A collet chuck for milling needs its gripping sleeve, to the ER40 interface of DIN 6499. Sizes in mm, measured back from the sleeve's front.

Requirements:
- Grip h6 shanks of 25, and close evenly along its length to 24.
- Sit in a cone of 8° a side, 40 across at 14.7 and ending at 53.8.
- Be pressed by a nut with a 30° a side cone, 41 across at 7, with about 26 kN.
- Be drawn out by the nut's lip, which lies from 7.3 to 9.6, stands in to 19.25 from the axis and shifts back by 0.9 during closing.
- Pass 37.5 N·m of cutting torque by friction, with 3 kN sideways 65 ahead of the front.
- Open by itself when released.
- The shop can grind but not cut steel that it has hardened.
- 2,000 a year, used in coolant.

Even closing decides the slits. Cut from one end only, the sleeve would close at that end and stay open at the other. I grind twelve from each end in turn, 1 wide and stopping about 3 short of the far face at the bore. Closing by 1 shortens the circumference by 3.1, so each of the twelve slits at an end face narrows by only 0.26.

The sleeve must spring back, but the shop can't saw after its own furnace, and bar bought at spring temper would be just as hard. I therefore turn it from annealed spring steel bar, leave stock on cones and bore, and have it hardened and tempered to about 45 HRC. Cones and bore are ground while the ring is still solid, and the slits come last, ground as well. A 125 cut-off wheel, 1 wide, makes two opposite slits per pass and leaves their ends curved.

At 46 long, it keeps its tail inside the cone, even after the 3.6 that it moves in closing. The groove behind the head is 4.1 wide and 36.2 across: the lip has 1.5 behind it, and 0.6 remains after closing.

The model, in CadQuery:

```python
"""Collet. Its front is at z = 0 and it runs back towards -z."""

import cadquery as cq
from math import radians, tan

BREAK = 0.5
SEAT_D, SEAT_SLOPE = 40, tan(radians(8))
COLLET_D, COLLET_L, COLLET_BORE = 41, 46, 25  # takes h6 shanks of 25, and closes to 24
HEAD_L, HEAD_SLOPE = 7, tan(radians(30))
GROOVE_D, GROOVE_W, COLLET_GAUGE = 36.2, 4.1, 14.7  # it is SEAT_D across at COLLET_GAUGE
SLITS, SLIT_W, SLIT_DEPTH, SAW_D = 12, 1, 44, 125  # so many from each end
GROOVE_END = HEAD_L + GROOVE_W


def seat_r(depth):
    """Radius of the 8 degree cone, so far behind the seat's mouth."""
    return SEAT_D / 2 - depth * SEAT_SLOPE


def head_r(z):
    """Radius of the 30 degree cone of collet and nut."""
    return COLLET_D / 2 - (z + HEAD_L) * HEAD_SLOPE


bore, tail = COLLET_BORE / 2, seat_r(COLLET_L - BREAK - COLLET_GAUGE)

# Head, groove, long cone and bore
collet = (
    cq.Workplane("XZ")
    .polyline([
        (head_r(0), 0), (COLLET_D / 2, -HEAD_L), (GROOVE_D / 2, -HEAD_L), (GROOVE_D / 2, -GROOVE_END),
        (seat_r(GROOVE_END - COLLET_GAUGE), -GROOVE_END), (tail, BREAK - COLLET_L), (tail - BREAK, -COLLET_L),
        (bore + BREAK, -COLLET_L), (bore, BREAK - COLLET_L), (bore, -BREAK), (bore + BREAK, 0),
    ])
    .close()
    .revolve(360, (0, 0, 0), (0, 1, 0))
)

# Each cut of the wheel, SAW_D across, makes two opposite slits, from the front and the rear in turn
for k in range(SLITS):
    centre = SLIT_DEPTH - COLLET_L - SAW_D / 2 if k % 2 else SAW_D / 2 - SLIT_DEPTH
    saw = (
        cq.Workplane("XZ")
        .center(0, centre)
        .circle(SAW_D / 2)
        .extrude(SLIT_W / 2, both=True)
        .rotate((0, 0, 0), (0, 0, 1), k * 180 / SLITS)
    )
    collet = collet.cut(saw)

result = collet
```
